- One of two equal side plates that swing a gripper's finger through 46.6°; four to a gripper, 160 a year.
- Datum: the fixed 5 mm pivot pin, x outward, y away from the palm.
- A 6 mm thick gear sector lies between the two plates, and all three run in a 12.4 mm slot.
- The sector drives both plates by a 4 mm pin at (−12.0, 5.0), with up to 16 N·m per finger.
- The finger turns on a 5 mm pin at (31.5, −3.8). At rest it points 82.6° from x, and its inner floor lies 6.4 mm outboard of that pin.
- From rest the finger may turn 20° clockwise against the plates, no further, and not at all the other way. It has a 3 mm cross pin, 12.5 mm along it and 3 mm inboard.
- A return spring hooks on a 3 mm pin at (18.9, −0.5).

The slot leaves 6.4 mm for two plates, so each is 3 mm, with 0.4 mm of play in all. A flat plate with four holes is a laser job. The holes are then reamed: 5.04 mm where pins turn, 3.98 and 2.98 mm where they are pressed in.

The drive pin carries 16 / 0.013 = 1,230 N, half to each plate. On 4 x 3 mm that is 51 MPa. I choose 7075-T6 for its strength in so thin a plate.

The outline does the stopping, without extra parts. Past the finger's pin the plate runs on as a heel, 15 mm long, whose last 7 mm lie flat on the finger's floor at rest. The heel's inner edge slopes at 32°, so that the finger's cross pin lands on it after 20°.

Round the finger's pin, an edge of 6.4 mm radius, the floor's own distance, would have no gap and rub on the floor as the finger turns. Cut 0.1 mm proud, it would jam, as the pin has only 0.04 mm of play. So the round edge has a 6.2 mm radius, and the heel's outer edge is set back by the same 0.2 mm up to 8 mm past the pin: only the heel's end touches the floor. Cut 0.1 mm proud, and with the pin 0.02 mm off centre, the round edge still clears the floor by 0.08 mm.

CAD program (CadQuery, mm):

```python
"""Knuckle. Its heel lies on the outer finger's floor, and at the end of the curl on the finger's stop pin.
The origin is on the gripper's axis, at its mounting face; the brief's datum, the fixed pivot pin, is at PIN_A."""

import math
import cadquery as cq

TIGHT = 0.01
PIN_A = (30.6, 54.9)
PIN_C = (62.1, 51.1)
PIN_D = (68.2, 98.2)
PIN = 5
CURL = 20
SECTOR_AIM = 180 - 4 * 360 / 63
DRIVE_PIN_R = 13
HEEL, HEEL_SLOPE, STOP_PIN = 15, 32, (12.5, 3)  # along the outer finger from its pin
FINGER_FLOOR = 6.4
FLOOR_GAP, GAP_END = 0.2, 8  # clear of the floor round the finger's pin, and up to this far past it
PIN_ROUND = FINGER_FLOOR - FLOOR_GAP
KNUCKLE_T = 3


def polar(r, angle, centre=(0, 0)):
    return centre[0] + r * math.cos(math.radians(angle)), centre[1] + r * math.sin(math.radians(angle))


def aim(a, b):
    return math.degrees(math.atan2(b[1] - a[1], b[0] - a[0]))


def outline(corners):
    """A flat outline through (x, y) or (x, y, corner radius)."""
    points = [c[:2] for c in corners]
    flat = cq.Sketch().polygon(points + points[:1])
    for x, y, *own in corners:
        if own:
            flat = flat.reset().vertices(cq.selectors.NearestToPointSelector((x, y, 0))).fillet(own[0])
    return flat.reset()


FINGER_AIM = aim(PIN_C, PIN_D)
DRIVE_PIN, SPRING_PIN = polar(DRIVE_PIN_R, SECTOR_AIM, PIN_A), polar(13, aim(PIN_C, PIN_A) - 8, PIN_C)

on_finger, back = lambda x, y: polar(y, FINGER_AIM + 90, polar(x, FINGER_AIM, PIN_C)), polar(12, SECTOR_AIM + 120, PIN_A)
wrap = FINGER_AIM + 270 - aim(PIN_C, back) % 360 - math.degrees(math.acos(PIN_ROUND / math.dist(PIN_C, back)))
nose = polar(PIN_ROUND / math.cos(math.radians(wrap / 2)), FINGER_AIM - 90 - wrap / 2, PIN_C)
touch = polar(1.5, -90 - HEEL_SLOPE, polar(math.hypot(*STOP_PIN), aim((0, 0), STOP_PIN) - CURL))
instep = lambda x: on_finger(x, touch[1] - (x - touch[0]) * math.tan(math.radians(HEEL_SLOPE)))
corners = [(*back, 8), (*nose, PIN_ROUND), on_finger(GAP_END, -PIN_ROUND), on_finger(GAP_END, -FINGER_FLOOR),
           (*on_finger(HEEL, -FINGER_FLOOR), 0.6), (*instep(HEEL), 0.6), (*instep(6.5), 3), (*polar(9, 80, PIN_A), 20),
           (*polar(7, SECTOR_AIM - 45, DRIVE_PIN), 4), (*polar(7, SECTOR_AIM + 45, DRIVE_PIN), 4)]

knuckle = (
    cq.Workplane("XY")
    .placeSketch(outline(corners)).extrude(KNUCKLE_T)
    .faces(">Z").workplane(origin=(0, 0, 0))
    .pushPoints([PIN_A, PIN_C]).hole(PIN + 0.04)
    .pushPoints([DRIVE_PIN]).hole(4 - 2 * TIGHT)
    .pushPoints([SPRING_PIN]).hole(3 - 2 * TIGHT)
)

result = knuckle
```
